Our imaging camera looks straight down through the roof of a darkroom. It needs a mount that sets its height and keeps it square to the sample, 500 mm below the sensor. In all, 0.16 degrees of tilt uses up the margin at the picture's edge.

From the lens axis and the roof's top face:

- Four spacers, 2 high and 8 across, at ±47, ±47, over M4 threads in the roof. The screws go in from above with the camera already on.
- The camera's front face belongs at height 8. The camera is 80 mm square, with M3 threads 8 deep at ±31, ±31.
- The lens hangs from it: 36 across for the first 12 mm, then 54. The roof's hole is 58.
- A soft light seal fills the 2 mm gap and needs a flat face above it.

Camera and lens weigh 1.1 kg. No light may enter, and stray reflections are unwelcome. Quantity is 300 a year.

Squareness matters more than strength, as the load is only 1.1 x 9.81 = 11 N. Over the 94 mm between spacers, 0.16 degrees is 94 x tan 0.16° = 0.26 mm. Bent sheet could use that up by itself, so I mill a flat plate from aluminium 6061-T6. Black anodising keeps reflections down.

The thickness is 6 mm, which with the 2 mm spacers puts the camera's face at height 8. The plate is 112 square with 8 mm corners. The roof screws thus lie outside the camera: a 7 mm head ends 43.5 from the axis and the camera at 40, so a key reaches them from above.

The camera's screws come from below and are countersunk, because a raised head would lift the light seal. An M3 x 12 screw then has 6 mm in the camera's thread.

The centre hole is 58 like the roof's. The camera still bears on a band at least 40 - 29 = 11 mm wide, which shuts out light.

CAD program (CadQuery, mm):

```python
"""Camera mount. z = 0 is its underside, 2 above the roof's top face."""

import cadquery as cq

M3_CLEAR = 3.4
M4_CLEAR = 4.5
M3_SINK = 6.72
MOUNT = 112
MOUNT_T = 6
MOUNT_R = 8
PORT_D = 58
MOUNT_SCREWS = [(i * 47, j * 47) for i in (-1, 1) for j in (-1, 1)]
CAMERA_SCREWS = [(i * 31, j * 31) for i in (-1, 1) for j in (-1, 1)]


result = (
    cq.Workplane("XY")
    .box(MOUNT, MOUNT, MOUNT_T, centered=(True, True, False))
    .edges("|Z")
    .fillet(MOUNT_R)
    .faces(">Z")
    .workplane(origin=(0, 0, 0))
    .hole(PORT_D)
    .pushPoints(MOUNT_SCREWS)
    .hole(M4_CLEAR)
    .faces("<Z")
    .workplane(origin=(0, 0, 0))
    .pushPoints(CAMERA_SCREWS)
    .cskHole(M3_CLEAR, M3_SINK, 90)
)
```
